- Adjustable stop on the front of a grinder's table. Its M8 hand screw, parallel to the table, meets a fixed block and ends the stroke. The screw must keep its setting.
- Datum: the middle of the table's T-slot, at the front face, in mm.
- Slot: 11 wide, with lips 7 deep.
- Clamp: an M10 T-bolt, threaded from 21 to 46 in front of the face, and a lever nut tightened with 6 N m.
- Block: its stop face lies 2 to 22 in front of the table, and from 15 below the datum downward.
- Push: 225 N, from 40 N on a 50 mm crank through 4.5:1 onto a drum of 40 radius.
- Room: a housing passes 34 below the datum. From 18 below, a handwheel passes 36 in front.
- Grit, daily handling; 400 a year, two a machine.

The dog must hold 225 N by friction alone, so that it can be set anywhere. 6 N m on the M10 bolt gives about 6 / (0.2 × 0.01) = 3 kN, and at a friction of 0.15 that holds 450 N.

The stop screw lies 15 mm in front of the table and 21 mm below the bolt, where its whole end meets the block. Its push tries to turn the dog with 225 × 21 = 4.7 N m. A tongue 10.8 mm wide and 5 mm deep in the slot takes that. It is cut away in the middle, since the bolt's hole of 10.5 mm would leave almost nothing of it.

The body is 55 x 42 x 28 mm. It clears the housing by 2 mm and the handwheel by 8 mm, and leaves 18 mm of bolt thread for the nut. The screw's thread is 20 mm long. From below, a nylon-tipped M5 screw drags on it and keeps the setting.

C45 suits threads that are turned daily. The dog is milled from a block and chrome plated.

The part in CadQuery (millimetres):

```python
"""Dog. The origin is on its bolt, at the table's front."""

import cadquery as cq

DOG_W = 55
DOG_T = 28
DOG_SCREW = (-15, -21)
DOG_THREAD = 20
TEE_W = 11
SIDES = (-1, 1)

body = cq.Workplane("XY", origin=(0, -DOG_T, -32)).box(DOG_W, DOG_T, 42, centered=(True, False, False))
tongue = (
    cq.Workplane("XY")
    .box(DOG_W, 5, TEE_W - 0.2, centered=(True, False, True))
    .cut(cq.Workplane("XY").box(14, 5, TEE_W, centered=(True, False, True)))
)
bolt_hole = cq.Workplane("XZ").circle(10.5 / 2).extrude(DOG_T)
screw_hole = cq.Workplane("YZ").center(*DOG_SCREW).circle(8 / 2).extrude(DOG_W / 2, both=True)

dog = body.union(tongue).cut(bolt_hole).cut(screw_hole)
for s in SIDES:
    dog = dog.cut(
        cq.Workplane("YZ", origin=(s * DOG_THREAD / 2, 0, 0))
        .center(*DOG_SCREW)
        .circle(8.5 / 2)
        .extrude(s * (DOG_W - DOG_THREAD) / 2)
    )

# a nylon-tipped screw from below drags on the stop screw
dog = dog.cut(cq.Workplane("XY", origin=(0, DOG_SCREW[0], -32)).circle(5 / 2).extrude(DOG_SCREW[1] + 32))

result = dog
```
